Payloads clip under our quadcopter by hand levers, and their power contacts must stay dry. Design the seal that lies in the top of a payload. It should also push the payload down onto the levers, so that nothing rattles.

The datum is the centre of the aircraft's flat mounting face, 100 × 80 mm with 6 mm corners. When the levers are shut, the floor of the payload's recess is 2 mm below that face. The seal must enclose the contact block, 24 × 8 mm at (0, -26), and two pin holes at (-20, 26) and (26, 26).

One payload has a recess of 101.4 × 77.4 mm, with screw heads 4.7 mm across at (±46.5, ±34.5). The other's recess will be cut to your outline. Payloads are changed often, in rain and down to -20 °C. Each aircraft uses two: 400 a year.

One ring round everything is simpler than separate seals for contacts and pins. I make it as large as the faces allow, 98 × 76 mm: 1 mm inside the mounting face at the sides, and free in the 77.4 mm recess. Near the edge its push also steadies the payload best.

The screw heads decide the corners. With an outer radius of 19 mm the ring passes inside them, with 1.3 mm to spare, and lies flat on the recess's floor. The inner radius is 16 mm, which keeps the strip 3 mm wide all round.

The foam is extra-soft silicone sponge with closed cells, which keeps rain out and stays supple at -20 °C. It is 3 mm thick and closes to 2 mm. Squeezed by a third, it seals against a plain face and presses the payload onto its levers, yet a hand can still shut them. Self-adhesive backing keeps it in the payload when that is taken off. A steel-rule die cuts the flat ring from sheet.

CAD program (build123d, mm):

```python
"""Payload gasket. Lies in a payload's top, round contacts and pilot holes, and holds the payload against the levers.

z = 0 is the floor of the payload's recess, 2 mm below the aircraft's mounting face; the foam is drawn unsqueezed.
"""

from build123d import *

GASKET_T = 3
GASKET_W = 3
PAYLOAD_GASKET = (98, 76, 19)
CUT = Mode.SUBTRACT


def pad(w, l, z0, z1, r=0, spots=((0, 0),), mode=Mode.ADD, taper=0):
    """Rectangles with corner radius r, extruded from z0 to z1."""
    with BuildSketch(Plane.XY.offset(z0)) as sketch:
        with Locations(*spots):
            RectangleRounded(w, l, r) if r else Rectangle(w, l)
    extrude(sketch.sketch, z1 - z0, taper=taper, mode=mode)


w, l, r = PAYLOAD_GASKET
with BuildPart() as gasket:
    pad(w, l, 0, GASKET_T, r)
    pad(w - 2 * GASKET_W, l - 2 * GASKET_W, 0, GASKET_T, r - GASKET_W, mode=CUT)

result = gasket.part
```
